A camera head turns on top of a rectangular tube. Its control board and a network coupler hang inside the tube, on this part.

Datum: the turning axis and the underside of the tube's cap; y toward the rear.
- The cap has 3.4 holes at x = ±33, y = 27 for M3 screws from above. A round boss, 40 across, hangs round the axis.
- The turning drive fills the middle down to 56 below the cap.
- Board 80 x 70, facing forward, on four pressed standoffs, 4.2 holes on a pattern of 70 x 60.
- Coupler with two M3 screws, 26 apart one above the other. Its sockets open sideways.
- Room near the cap: x to ±52, y to 42.
- The tube travels at 100 mm/s. Load: well under 5 N.
- 150 a year.

The load is tiny; what matters is room and access. A single angle hangs both units from the cap, so they come out with the head as one assembly.

It is laser-cut and bent from 3.04 mm 5052. That thickness isn't needed for strength, but gives an M3 thread six turns, so no nuts are needed in the narrow tube.

The part is 84 wide, 4 more than the board, and 188 long. Its back is at y = 40, 2 clear of the room's limit. The foot turns forward for 18 and ends at y = 22, clear of the boss's radius of 20.

The board's centre is 110 below the cap, so its upper edge is at 75, well below the drive. The coupler follows at 168.

The model, in build123d:

```python
"""Gimbal bracket. Hangs from the mast cap, with the gimbal board and the Ethernet coupler on its front."""

from build123d import *

SHEET = 3.04


def grid(x, y, about=(0, 0)):
    """Four points, x and y to either side of a middle."""
    return [(about[0] + i * x, about[1] + j * y) for j in (-1, 1) for i in (-1, 1)]


def pair(x, y=0):
    """A point, and its twin across x = 0."""
    return [(x, y), (-x, y)]


GIMBAL_BOARD = (80, 70)
BOARD_MARGIN = 5
STANDOFF_D = 4.2
GIMBAL_BRACKET, GIMBAL_BRACKET_Y, GIMBAL_BRACKET_HOLES, GIMBAL_BOARD_DROP = (84, 188, 18), 40, pair(33, 27), 110
COUPLER_DROP = 168
COUPLER_HOLES = [(0, -13), (0, 13)]
AFT = (0, 1, 0)
HANGS = (Align.CENTER, Align.CENTER, Align.MAX)


def on(face, points, depth=0):
    """Places at points of a face, depth below it."""
    return [face * Pos(x, y, -depth) for x, y in points]


def level(z, points):
    """Places that look up, at height z."""
    return on(Pos(0, 0, z), points)


def facing(way, points):
    """Places that look along way."""
    return [Plane(p, z_dir=way).location for p in points]


def bore(places, d, depth):
    """Holes that go in at places which look out of the piece."""
    with Locations(*places):
        Cylinder(d / 2, depth, align=HANGS, mode=Mode.SUBTRACT)


def cornered(points):
    """A polygon through (x, y, corner radius)."""
    with BuildSketch() as shape:
        with BuildLine():
            Polyline(*[p[:2] for p in points], close=True)
        make_face()
        for x, y, r in points:
            if r:
                fillet(shape.vertices().sort_by_distance((x, y, 0))[0], r)
    return shape.sketch


def folded(points, t):
    """The section of a sheet that lies to the left of a line, bent with an inner radius of its thickness t."""
    line = [Vector(p) for p in points]
    lefts = [Vector(0, 0, 1).cross(b - a).normalized() for a, b in zip(line, line[1:])]
    near, far = [], []
    for p, a, b in zip(line, [lefts[0], *lefts], [*lefts, lefts[-1]]):
        q, turn = p + (a + b) * (t / (1 + a.dot(b))), round(a.cross(b).Z, 6)
        near.append((p.X, p.Y, 2 * t if turn > 0 else t if turn else 0))
        far.append((q.X, q.Y, t if turn > 0 else 2 * t if turn else 0))
    return cornered(near + far[::-1])


def board_holes(size):
    return grid(size[0] / 2 - BOARD_MARGIN, size[1] / 2 - BOARD_MARGIN)


width, drop, foot = GIMBAL_BRACKET
y = GIMBAL_BRACKET_Y
with BuildPart() as bracket:
    extrude(Plane.YZ * folded([(y, -drop), (y, 0), (y - foot, 0)], SHEET), amount=width / 2, both=True)
    bore(level(0, GIMBAL_BRACKET_HOLES), 3, SHEET)
    bore(facing(AFT, [(x, y, z - GIMBAL_BOARD_DROP) for x, z in board_holes(GIMBAL_BOARD)]), STANDOFF_D, SHEET)
    bore(facing(AFT, [(x, y, z - COUPLER_DROP) for x, z in COUPLER_HOLES]), 3, SHEET)

result = bracket.part
```
